On the rover's sliding digger frame, an electronics box of about 6 kg stands above two side rails. Design the support for one of its lower corners. Heights are from the rail's centreline, sideways distances outward from the rail's inner face.

The rail is 50.8 mm high, with M6 through-holes at heights ±14. The box's flat underside is at 204, with an M6 hole 23.4 out and its side wall 38.4 out. A 16 mm cross shaft, tapped M6 in its end, meets the support from the inside at height 52. It stops the ladder's swing and pushes about 100 N down along the support.

An actuator slides past on the outside, only 2.7 mm out from the rail's inner face. Nothing around the shaft's end may touch it. Two a year.

Rail, shaft and box can all be reached by one upright strip with its top bent outward. It is cut by laser from 5 mm 5052-H32, which takes the bend without cracking, and is 42 mm wide. It lies on the rail's inner face and takes two bolts there.

The top flange meets the box at 204 mm and runs out to its side wall. The bend's inside radius is 7 mm.

The passing actuator decides how the shaft is held. A button-head M6 screw stands 3.3 mm proud and would hit it, so the hole at 52 mm is countersunk and the screw ends flush. That also sets the thickness. The countersink is 3.45 mm deep, so 5 mm sheet keeps 1.5 mm under it, while 3 mm sheet would be cut right through.

The loads are small: 100 N along a 42 × 5 mm strip is under 1 MPa.

The model, in FreeCAD:

```python
"""Lower strut.

y is the height from the rail's centreline. z points outward from the strut's inner face, so the rail's inner face lies at z = 5.
"""

import math

import FreeCAD as App
import Part
from FreeCAD import Vector

SIDES = (-1, 1)  # below and above the rail's centreline
CLEAR = {3: 3.4, 4: 4.5, 5: 5.5, 6: 6.6, 8: 9}  # screw holes
SUNK = {5: 11.2, 6: 13.5}  # countersinks for ISO 10642
THROUGH = 1000
TUBE = 25.4
CHEEK_Y = 226
CARRIAGE_H = 16
SHIM_T = 1  # between the carriages that the rail slides on and the plate outside them
SIDE_H = 50.8
SIDE_OUT = CHEEK_Y - SHIM_T - CARRIAGE_H
SIDE_IN = SIDE_OUT - TUBE
STRUT_T = 5
STRUT_R = 7
STRUT_W = 42
STRUT_BOLT_B = 14
STRUT_FLANGE_Y = 222
STRUT_Y = SIDE_IN - STRUT_T
SPRING_Y = 207
STOP_V = 16
LADDER_B = 36
STOP_B = LADDER_B + STOP_V
BOX_B = 204


def holes(shape, d, points, axis=Vector(0, 0, 1), depth=THROUGH):
    """Through holes along an axis; depth reaches to both sides of the points."""
    return shape.cut([Part.makeCylinder(d / 2, 2 * depth, point - axis * depth, axis) for point in points])


def strut():
    """A bar along y from a side rail up to the box, where it is bent outward, to +z."""
    x = -STRUT_W / 2
    low = -SIDE_H / 2
    top = STRUT_FLANGE_Y - STRUT_Y
    outer = STRUT_R + STRUT_T
    bend_y = BOX_B - outer
    bend_z = outer
    c = math.sqrt(0.5)

    a = Vector(x, low, 0)
    b = Vector(x, bend_y, 0)
    b_mid = Vector(x, bend_y + outer * c, bend_z - outer * c)
    d = Vector(x, BOX_B, bend_z)
    e = Vector(x, BOX_B, top)
    f = Vector(x, BOX_B - STRUT_T, top)
    g = Vector(x, BOX_B - STRUT_T, bend_z)
    g_mid = Vector(x, bend_y + STRUT_R * c, bend_z - STRUT_R * c)
    h = Vector(x, bend_y, STRUT_T)
    i = Vector(x, low, STRUT_T)
    section = Part.Wire([
        Part.LineSegment(a, b).toShape(),
        Part.Arc(b, b_mid, d).toShape(),
        Part.LineSegment(d, e).toShape(),
        Part.LineSegment(e, f).toShape(),
        Part.LineSegment(f, g).toShape(),
        Part.Arc(g, g_mid, h).toShape(),
        Part.LineSegment(h, i).toShape(),
        Part.LineSegment(i, a).toShape(),
    ])
    bar = Part.Face(section).extrude(Vector(STRUT_W, 0, 0))
    bar = holes(bar, CLEAR[6], [Vector(0, k * STRUT_BOLT_B, 0) for k in SIDES])
    return holes(bar, CLEAR[6], [Vector(0, 0, SPRING_Y - STRUT_Y)], Vector(0, 1, 0))


lower = holes(strut(), CLEAR[6], [Vector(0, STOP_B, 0)])
sink_depth = (SUNK[6] - CLEAR[6]) / 2  # 90 degree countersink
lower = lower.cut(Part.makeCone(CLEAR[6] / 2, SUNK[6] / 2, sink_depth, Vector(0, STOP_B, STRUT_T - sink_depth)))

result = lower
Part.show(result)
```
